Two motor leads, 6 and 5 mm thick, enter a robot's wrist head through the fixed hollow shaft on which the head tilts. The head swings ±135° at up to 145°/s, two shifts a day, and the shaft's steel bore would saw at the leads. They need a guide that moves with the head.

- Datum: the inner end of a round seat in the head, 42 mm in diameter and 3 mm long, in line with the shaft.
- Shaft: bore 23.5 mm, from 6 to 33 mm outward of the datum. It must not be touched.
- Shield the leads over at least 20 mm of the shaft's length, without reaching past its outer end.
- The guide goes in from the outer side before the shaft does.
- No sharp edge where leads enter or leave.
- 300 a year.

Since the guide turns with the leads, nothing slides on them inside it. I turn it from acetal bar, which is smooth, kind to cable jackets and harmless if it ever brushes the shaft.

A 3 mm flange, 42.1 mm across, presses into the 42 mm seat and needs no screw. Its leading edge is chamfered so that it starts straight. From it a tube runs outward, 22 mm outside, with 0.75 mm of air all round in the 23.5 mm shaft. The whole piece is 32.5 mm long: it covers 26.5 mm of the shaft and ends 0.5 mm short of its outer face. A 28 mm piece would leave the last 5 mm of steel bare just where the leads bend away, and a lead that leaned out by some 20° over the sleeve's lip would rub on the shaft's edge. At 32.5 mm it would have to lean out by over 65°.

The bore is 18 mm, against 11 for the two leads side by side, so they lie loose. Both mouths flare over 3 mm, to 22 mm at the head and 20 at the outer end, where the leads bend away. Left plain, the flares would meet the end faces in corners of 124° at the head and 108° at the outer end, so both are rounded to 1 mm.

CAD program (CadQuery, mm):

```python
"""Lead sleeve."""

import cadquery as cq

HEAD_WAY = 42
SLEEVE_D, SLEEVE_BORE, SLEEVE_ENDS = 22, 18, (-27, -59.5)  # turns with the head, and carries the motor leads through the hollow shaft; its ends are measured from the middle of the head
SLEEVE_LENGTH = SLEEVE_ENDS[0] - SLEEVE_ENDS[1]
SLEEVE_PROFILE = [
    (SLEEVE_BORE / 2 + 2, 0),
    (HEAD_WAY / 2 - 0.5, 0),
    (HEAD_WAY / 2 + 0.05, 0.5),
    (HEAD_WAY / 2 + 0.05, 3),
    (SLEEVE_D / 2, 3),
    (SLEEVE_D / 2, SLEEVE_LENGTH),
    (SLEEVE_BORE / 2 + 1, SLEEVE_LENGTH),
    (SLEEVE_BORE / 2, SLEEVE_LENGTH - 3),
    (SLEEVE_BORE / 2, 3),
]

sleeve = cq.Workplane("XZ").polyline(SLEEVE_PROFILE).close().revolve(360, (0, 0), (0, 1))

# both mouths are rounded where the leads pass
sleeve = sleeve.faces("<Z").edges(cq.selectors.RadiusNthSelector(0)).fillet(1)
sleeve = sleeve.faces(">Z").edges(cq.selectors.RadiusNthSelector(0)).fillet(1)

result = sleeve
```
